This is the fixed base of a 1U rack drawer, 1,000 a year, for dry indoor use; x is from its centreline, y back from the rack face, z up from its underside. Two runners, y 4 to 196, stand on its floor at z 1.5 with their backs at x ±212.2, held by M3 screws at y 52 and 148, z 21.8, through 4.5 mm holes, and leave 2.2 mm free behind them; a cover's skirts lie outside at x ±213.85, taking M4 screws at y 39, 106 and 173, z 21.8, and M4 drawer stops at y 15, z 14 share a 100 N forward pull. Two 3 mm trunks are tied down at the rear at x -97.5 and 32.5 with 6 mm straps, and the slack from the drawer's rear edge (y 195 when shut) must lie in a loop of at least 30 mm radius, all within 320 mm of the rack face.

The slack loop sets the length. At 35 mm radius, a 3 mm trunk takes 73 mm, so I run the floor on to y 278, which leaves 81.5 mm clear behind the shut drawer.

The piece is 1.5 mm 5052 aluminium, laser cut, folded and powder coated: light for its area, and no dedicated tooling at 1,000 a year. The walls stand at x 212.2 to 213.7, just inside the cover. They reach z 32 beside the runners, then slope down along the open shelf so that hands can get at the trunks.

M4 clinch nuts go in 5.4 mm seats. Their 2 mm bodies fit the 2.2 mm behind the runners. The runners' M3 standoffs sit in 4.2 mm seats and enter the 4.5 mm holes.

The rear edge folds up to 11.5 mm. Windows 8 mm wide through its bend leave a 4 mm bar for the straps to close round. The side walls stop 1 mm short of this rear bend.

The model, in CadQuery:

```python
"""Chassis."""

import math

import cadquery as cq

SIDES = (-1, 1)
T = 1.5  # sheet; every inside bend radius is one thickness
BEND = 2 * T  # outside bend radius
RELIEF = 1  # flanges end this far short of a corner
CORNER = 1.5  # corners that hands or fibre meet
M3_SEAT = 4.2
M4_SEAT = 5.4
HEIGHT = 43.6
MID_Z = HEIGHT / 2
DEPTH, CASE_Y = 200, BEND + RELIEF
SHOULDER_Z = 35
TRAY_X = 208
PLAY = 0.5
RUNNER_WEB = 1.5
RUNNER_RIB = 2.2
GUIDE_X = TRAY_X + PLAY
RUNNER_X = GUIDE_X + RUNNER_WEB + RUNNER_RIB
WALL_X = RUNNER_X + T
RUNNER_SCREWS = [(DEPTH / 2 + s * 48, MID_Z) for s in SIDES]
STOP_Y = 15
STOP_Z = 14
HOOK_SCREWS = [(39 + 67 * i, MID_Z) for i in range(3)]
CASE_NUTS = [(STOP_Y, STOP_Z), *HOOK_SCREWS]
SHELF_END, SHELF_SIDE, RIM_X, RIM_H = 278, 7, 160, 11.5
TIES_X = (32.5, 97.5)
TIE_WINDOW = 8
TIE_BAR = 4


def bend(at, first, second, length, t=T):
    """A quarter bend about the axis through `at`, from one direction round to the second, extruded along their cross product."""
    normal = cq.Vector(first).cross(cq.Vector(second))
    c = math.sqrt(0.5)
    return (
        cq.Workplane(cq.Plane(at, first, normal))
        .moveTo(2 * t, 0)
        .threePointArc((2 * t * c, 2 * t * c), (0, 2 * t))
        .lineTo(0, t)
        .threePointArc((t * c, t * c), (t, 0))
        .close()
        .extrude(length)
    )


def rear_rim(y, z):
    """Half a rim that ends at y, folded up from a floor at z. The trunk's ties pass through the windows in its bend"""
    floor = cq.Workplane().box(RIM_X, RELIEF, T, centered=False).translate((0, y - BEND - RELIEF, z))
    flange = (
        cq.Workplane()
        .box(RIM_X, T, RIM_H - BEND, centered=False)
        .edges("|Y and >X and >Z")
        .fillet(BEND)
        .translate((0, y - T, z + BEND))
    )
    windows = (
        cq.Workplane("XY", origin=(0, y, z))
        .pushPoints([(x, 0) for x in TIES_X])
        .box(TIE_WINDOW, 2 * (BEND + RELIEF), RIM_H - TIE_BAR, centered=(True, True, False))
    )
    return (
        bend((0, y - BEND, z + BEND), (0, 0, -1), (0, 1, 0), RIM_X)
        .union(floor)
        .union(flange)
        .cut(windows)
    )


flat_x, end, top = WALL_X - BEND, SHELF_END - BEND - RELIEF, SHOULDER_Z - BEND

floor = cq.Workplane().box(flat_x, end - CASE_Y, T, centered=False).translate((0, CASE_Y, 0))

wall = (
    cq.Workplane("YZ", origin=(RUNNER_X, 0, 0))
    .polyline([(CASE_Y, BEND), (end, BEND), (end, SHELF_SIDE), (DEPTH - CASE_Y, top), (CASE_Y, top)])
    .close()
    .pushPoints(CASE_NUTS)
    .circle(M4_SEAT / 2)
    .pushPoints(RUNNER_SCREWS)
    .circle(M3_SEAT / 2)
    .extrude(T)
    .edges("|X")
    .edges(cq.selectors.NearestToPointSelector((RUNNER_X + T / 2, end, SHELF_SIDE)))
    .fillet(CORNER)
)

chassis = (
    floor
    .union(bend((flat_x, CASE_Y, BEND), (1, 0, 0), (0, 0, -1), end - CASE_Y))
    .union(wall)
    .union(rear_rim(SHELF_END, 0))
    .mirror("YZ", union=True)
)

result = chassis
```
